- Job: the joint between an alternator's welded barrel and the end bracket that carries its rear bearing.
- Datum: shaft axis and joint face.
- Barrel: mild steel, 650 mm outside, bored to 632 mm. The stator sits in the same bore.
- Bracket: spigot 631.9 mm in diameter and 6 mm long; flange 730 mm in diameter and 20 mm thick, with twelve 13.5 mm holes on a 694 mm circle, the first 15 degrees from horizontal.
- The bracket must come off from the rear with one spanner.
- Load: about 2 kN of rotor weight through the bearing. The air gap is only 2 mm, so the bearing must run true to the stator.
- 150 a year.

The ring has to put the bearing on the stator's axis. It is welded to the barrel, and that would pull a finished ring out of true. It is therefore plasma cut from S235 plate with stock left on. After stress relief it is bored to 632 mm and faced in the same setting as the barrel. The bracket's spigot then has 0.1 mm of play on the diameter.

The twelve holes are tapped M12, so no nut has to be held behind the ring. The 20 mm thickness gives a thread 1.7 times the bolt's diameter. Twelve bolts share 2 kN, under 200 N each, so they are there to keep the joint closed and not for strength.

The outside is 730 mm, flush with the bracket's flange, and leaves 12 mm of metal outside each thread. On the inner side 16 mm remains between thread and barrel for the weld.

The part in build123d (millimetres):

```python
"""Rear ring. x is the shaft's axis and z is up. The face on the barrel is at x = 0, and the joint face at x = 20."""

from math import cos, radians, sin, tan
from build123d import *

O, X, Y, Z = Vector(0, 0, 0), Vector(1, 0, 0), Vector(0, 1, 0), Vector(0, 0, 1)
ADD, CUT = Mode.ADD, Mode.SUBTRACT
REGISTER_D = 632
RING_D = 730
RING_T = 20
RING_CIRCLE = 694


def route(points, radii, closed=False):
    """A wire through points, with its corners rounded."""
    spots, corners, edges = [Vector(p) for p in points], [], []
    for k, (p, r) in enumerate(zip(spots, radii)):
        if r and (closed or 0 < k < len(spots) - 1):
            u, v = (spots[k - 1] - p).normalized(), (spots[(k + 1) % len(spots)] - p).normalized()
            setback = r / tan(radians(u.get_angle(v)) / 2)
            corners.append((p + u * setback, -u, p + v * setback))
        else:
            corners.append((p, None, p))
    for k, (start, heading, end) in enumerate(corners):
        following = corners[(k + 1) % len(corners)][0]
        if heading is not None:
            edges.append(Edge.make_tangent_arc(start, heading, end))
        if (closed or k < len(corners) - 1) and (following - end).length > 1e-6:
            edges.append(Edge.make_line(end, following))
    return Wire(edges)


def outline(corners):
    """A sketch with these corners; a third number rounds the corner."""
    if not isinstance(corners, list):
        return corners
    return Face(route([c[:2] for c in corners], [sum(c[2:]) for c in corners], closed=True))


def oblong(u0, u1, v0, v1, r=0):
    return [(u, v, r) if r else (u, v) for u, v in ((u0, v0), (u1, v0), (u1, v1), (u0, v1))]


def polar(r, angle):
    return r * cos(radians(angle)), r * sin(radians(angle))


def turned(profile, axis=X, at=O, mode=ADD):
    """Revolves a profile of (along, radius) about an axis."""
    revolve(Plane(at, x_dir=axis, z_dir=Y if axis.Z else Z) * outline(profile), Axis(at, axis), mode=mode)


def site(x, y, z, way=Z):
    """The place of a fastener: under its head, which points this way."""
    return Plane((x, y, z), z_dir=way).location


def within(frame, places):
    return [frame * place for place in places]


def bolt_circle(x, d, count, way=X, start=0.5):
    return [site(x, *polar(d / 2, 360 * (k + start) / count), way) for k in range(count)]


def holes(places, d, depth, home=Pos()):
    """Drills at the fasteners' places. home: where the piece lies in their frame."""
    with Locations(*within(home.inverse(), places)):
        Cylinder(d / 2, depth, align=(Align.CENTER, Align.CENTER, Align.MAX), mode=CUT)


RING_BOLTS = bolt_circle(RING_T, RING_CIRCLE, 12)
hole = 12

with BuildPart() as ring:
    turned(oblong(0, RING_T, REGISTER_D / 2, RING_D / 2))
    holes(RING_BOLTS, hole, RING_T)

result = ring.part
```
